The holding brake in our servo motor needs its magnet body. When the coil is powered, the body pulls a steel armature across a 0.2 mm gap against six springs, 121 N together; without power the springs push it away.

Datum is the pole face, Z backward, top at 90°. The housing wall is at Z 19, with a 48.2 mm centring seat. M3 screws come from both ends at radius 21.2, at 30, 150 and 270°. A 12 mm shaft turns in the middle. The wound coil is a ring, 25.2 mm inside, 37.3 outside, 15.5 long. The springs are 3.3 mm across and 13.2 mm long when fitted, spread evenly.

At the top a lead trough, 9.4 mm wide with its underside 20 mm from the axis, enters 2 mm and can shift 0.3 mm each way. Two leads go to the coil; a 1.2 mm earth lead runs on to the back at 22 mm from the axis. Up to 120 °C. We build 20,000 a year.

The body has to lead flux round the coil with as little loss as possible. I press it from soft, carbon-free iron powder: the coil pocket and lead way come out of the die, the small holes are drilled, and the pole face is ground because the gap is only 0.2 mm.

The centre pole is 25 mm with a 13 mm bore, clear of the shaft. The pocket is 37.6 mm wide and 15.8 mm deep, which leaves a 3.2 mm back. That back is the narrowest iron: a 200 N pull needs about 0.33 mWb, or 1.3 T through 251 mm² where the pole meets it.

The outer rim, 5.2 mm wide, holds everything else. Six pockets, 3.6 mm across and 13 mm deep, guide the springs; three threads run right through, between the springs, and serve the screws from both ends.

At the top an 11 mm slot opens the rim for the trough and coil leads. Over the back it becomes a shallow groove, floor at 20.5 mm, for the earth lead.

The model, in CadQuery:

```python
"""Brake body."""

import math
import cadquery as cq

SINTER_EDGE, SINTER_LAND = 0.4, 0.25  # a pressed chamfer ends in a flat
BRAKE_D = 48
BRAKE_BORE = 13
BRAKE_L = 19
POLE_D, POCKET_D, POCKET_DEEP = 25, 37.6, 15.8
BRAKE_R, BRAKE_SCREWS, SPRING_R, BRAKE_SPRINGS = 21.2, (30, 150, 270), 21.4, (0, 60, 120, 180, 240, 300)
LEAD_SLOT_W = 11
LEAD_GROOVE_Y = 20.5
SPRING_POCKET_D = 3.6
SPRING_POCKET_DEEP = 13


def polar(radius, angle):
    return radius * math.cos(math.radians(angle)), radius * math.sin(math.radians(angle))


def on_circle(radius, angles):
    """Places on a bolt circle."""
    return [polar(radius, angle) for angle in angles]


def lead_way(floor, height, width=LEAD_SLOT_W, radius=1.5):
    """The notch in the top of the brake for the lead trough, the coil's leads and the earth lead."""
    return (
        cq.Workplane("XY")
        .box(width, BRAKE_D - floor, height, centered=(True, False, False))
        .edges("|Z and <Y")
        .fillet(radius)
        .translate((0, floor, 0))
    )


def brake_body_blank():
    """As pressed."""
    land, edge = BRAKE_D / 2 - SINTER_LAND, BRAKE_L - SINTER_EDGE
    body = (
        cq.Workplane("XZ")
        .polyline([
            (BRAKE_BORE / 2, 0),
            (BRAKE_D / 2, 0),
            (BRAKE_D / 2, edge),
            (land, edge),
            (land - SINTER_EDGE, BRAKE_L),
            (BRAKE_BORE / 2, BRAKE_L),
        ])
        .close()
        .revolve(360, (0, 0, 0), (0, 1, 0))
    )
    coil_pocket = (
        cq.Workplane("XY")
        .circle(POCKET_D / 2)
        .circle(POLE_D / 2)
        .extrude(POCKET_DEEP)
        .union(lead_way(POCKET_D / 2 - 3, POCKET_DEEP))
    )
    return body.cut(lead_way(LEAD_GROOVE_Y, BRAKE_L)).cut(coil_pocket)


screw_holes = (
    cq.Workplane("XY")
    .pushPoints(on_circle(BRAKE_R, BRAKE_SCREWS))
    .circle(3 / 2)
    .extrude(BRAKE_L)
)
spring_pockets = (
    cq.Workplane("XY")
    .pushPoints(on_circle(SPRING_R, BRAKE_SPRINGS))
    .circle(SPRING_POCKET_D / 2)
    .extrude(SPRING_POCKET_DEEP)
)

result = brake_body_blank().cut(screw_holes).cut(spring_pockets)
```
